Each machine has two tanks, one for diesel and one for hydraulic oil, so 40 a year. The lower half is settled: a 2 mm steel trough, 532 mm long, 276 wide and 210 high, open at the top and at both ends. The upper corners of its side walls are rounded to 2 mm. Please design what closes it and holds the tank down.

Datum: the middle of the trough's underside. The tank stands on a sheet floor with four M6 studs at 284 mm lengthwise and 100 mm crosswise, to each side. Drain slots in the floor begin at 304 mm. Two filler necks with 55.6 mm spigots sit 110 mm either side of the middle and 75 mm off the centre line.

A full tank weighs about 40 kg and gets shaken on rough ground. It has to be tight, and the nuts are reached from above.

One strip of 2 mm mild steel does three jobs: it is the lid, both end walls and the feet. It runs over the trough like a bridge, with four bends. Two sheets then make the whole tank, and every seam is an outside edge that a welder can reach and test for leaks.

The lid rests on the trough's side walls, and the end walls stand against its open ends. Only along the bottom do the feet's bends, 4 mm in outer radius, curve away from the trough's floor. They leave a groove 4 mm wide at the underside and 0.5 mm at the inside, which is welded full from below and ground flush, as the tank stands on it. The strip is 276 mm wide, the same as the trough, so the edges meet flush.

The feet are 32 mm long and end at 298 mm, just short of the drain slots. Their 6.6 mm holes lie 16 mm from the end walls, which leaves room for a socket on the nuts. At rest the floor bears the 40 kg and the nuts none of it. If a jolt pulls the tank up with three times its weight, the four M6 share 1,180 N, about 300 N each, which is little for a thread that bears over 4 kN.

The neck holes are 56 mm, so the spigots drop in with 0.2 mm all round and centre themselves for welding.

The model, in CadQuery:

```python
"""Tank top."""

import cadquery as cq

CLEAR = {4: 4.5, 5: 5.5, 6: 6.6, 8: 9, 10: 11, 12: 13.5, 16: 17.5, 20: 22}


def pattern(us, vs):
    return [(u, v) for u in us for v in vs]


def both(v):
    return -v, v


TANK_STUDS = pattern(both(284), both(100))
TANK_L, TANK_W, TANK_H, TANK_T, NECKS = 536, 276, 212, 2, pattern(both(110), (75,))

end = TANK_L / 2 - TANK_T
section = [
    (-end - 32, 0),
    (-end, 0),
    (-end, TANK_H - TANK_T),
    (end, TANK_H - TANK_T),
    (end, 0),
    (end + 32, 0),
    (end + 32, TANK_T),
    (end + TANK_T, TANK_T),
    (end + TANK_T, TANK_H),
    (-end - TANK_T, TANK_H),
    (-end - TANK_T, TANK_T),
    (-end - 32, TANK_T),
]
top = cq.Workplane("XZ").polyline(section).close().extrude(TANK_W / 2, both=True)

# inside of the bends, then outside
top = (
    top.edges("|Y")
    .filter(lambda e: abs(e.Center().x) < end + 10 and 1 < e.Center().z < TANK_H - 1)
    .fillet(2)
)
top = (
    top.edges("|Y")
    .filter(lambda e: abs(e.Center().x) < end + 10 and not 1 < e.Center().z < TANK_H - 1)
    .fillet(2 + TANK_T)
)

top = (
    top.copyWorkplane(cq.Workplane("XY", origin=(0, 0, TANK_T)))
    .pushPoints(TANK_STUDS)
    .hole(CLEAR[6], 3)
)
top = (
    top.copyWorkplane(cq.Workplane("XY", origin=(0, 0, TANK_H)))
    .pushPoints(NECKS)
    .hole(2 * 28, 3)
)

result = top
```
